- Turns with a cross shaft and raises one support of a pallet shuttle's lifting beam. A crank with a 20 mm throw on the same shaft raises the other, and both must rise alike.
- Shaft: 35 mm, with a 10 × 8 mm parallel key. The highest point lies in line with the key.
- Follower: a 40 mm roller with a 19 mm cylindrical face, straight above the shaft. Its centre goes from 43 to 83 mm above the shaft's axis in half a turn, with 0.05 mm of play.
- A collar of 45 mm diameter stands against each side.
- The floor is 73 mm below the axis.
- Load: up to 3.8 kN on the follower, at 16 rpm, in both directions.
- 1,200 a year, running indoors with little care.

To rise as the crank does, the flank is the envelope of a 40.1 mm circle whose centre stands 43 + 20 (1 + cos a) from the axis, where a is the angle from the top. The steepest pressure angle has a sine of 20/63, or 18.5°. The radius runs from 23 to 63 mm, which leaves 10 mm above the floor and keeps the roller just over the collars.

Line contact at 3.8 kN over 19 mm, on a flank of about 40 mm radius, presses with some 730 MPa. Mild steel would wear, so I use 20 mm wear plate at 450 HB, which needs no hardening afterwards.

The plate is laser cut with stock all round. Flank, bore and keyway are then milled in one set-up, which keeps the lobe true to the key. Two 6.6 mm holes in the lobe hold the blank for this. The keyway lies under the lobe, since on the low side only 5.4 mm of wall surrounds the bore.

The part in OpenSCAD (millimetres):

```openscad
// Lift cam. Its lobe and keyway are toward +x. The pressure angle is 18.5 degrees at most.

$fn = 96;

BEAM_T = 5;
BEAM_TOP = 132;
SEAT_SIZE = [160, 210, 10];
SEAT_TOP = BEAM_TOP - BEAM_T;
SEAT_UNDER = SEAT_TOP - SEAT_SIZE[2];
TRACK_SLOT = [83, 40.1];
YOKE_DROP = 21;
LIFT_Z = 53;
LIFT_D = 35;
THROW = 20;
FOLLOWER_Z = SEAT_UNDER - YOKE_DROP;
DISC_T = 20;  // the cams
DISC_HOLES = [40, 32];  // their two holes, apart and from the axis, hold them for milling
KEY = [10, 8, 5, 3.3];  // DIN 6885: width, height, depth in shaft, in hub
CLEAR_M6 = 6.6;
SIDES = [-1, 1];
eps = 0.01;

// Section of a keyway toward +x whose end has the cutter's radius.
module milled_keyway(d) {
    hull()
        for (x = [d / 2 - 3, d / 2 + KEY[3]])
            translate([x, 0]) circle(d = KEY[0]);
}

function rotated(p, a) = [p[0] * cos(a) - p[1] * sin(a), p[0] * sin(a) + p[1] * cos(a)];

// The point of a cam's flank that bears on the follower so far from the top of the stroke.
// It rises as the crank's roller does, with the same play.
function cam_point(a) =
    let (
        centre = [FOLLOWER_Z - LIFT_Z + THROW * (1 + cos(a)), 0],
        direction = [centre[0], THROW * sin(a)],
        normal = direction / norm(direction)
    )
    rotated(centre - normal * TRACK_SLOT[1] / 2, a);

DISC_SCREWS = [for (s = SIDES) [DISC_HOLES[1], s * DISC_HOLES[0] / 2]];

module cam() {
    difference() {
        linear_extrude(DISC_T, center = true)
            difference() {
                polygon([for (a = [0:359]) cam_point(a)]);
                milled_keyway(LIFT_D);
                circle(d = LIFT_D);
                for (p = DISC_SCREWS)
                    translate(p) circle(d = CLEAR_M6);
            }
        // 0.5 chamfer of the bore
        translate([0, 0, DISC_T / 2 - 1])
            cylinder(h = 1 + eps, r1 = LIFT_D / 2 - 0.5, r2 = LIFT_D / 2 + 0.5 + eps);
    }
}

cam();
```
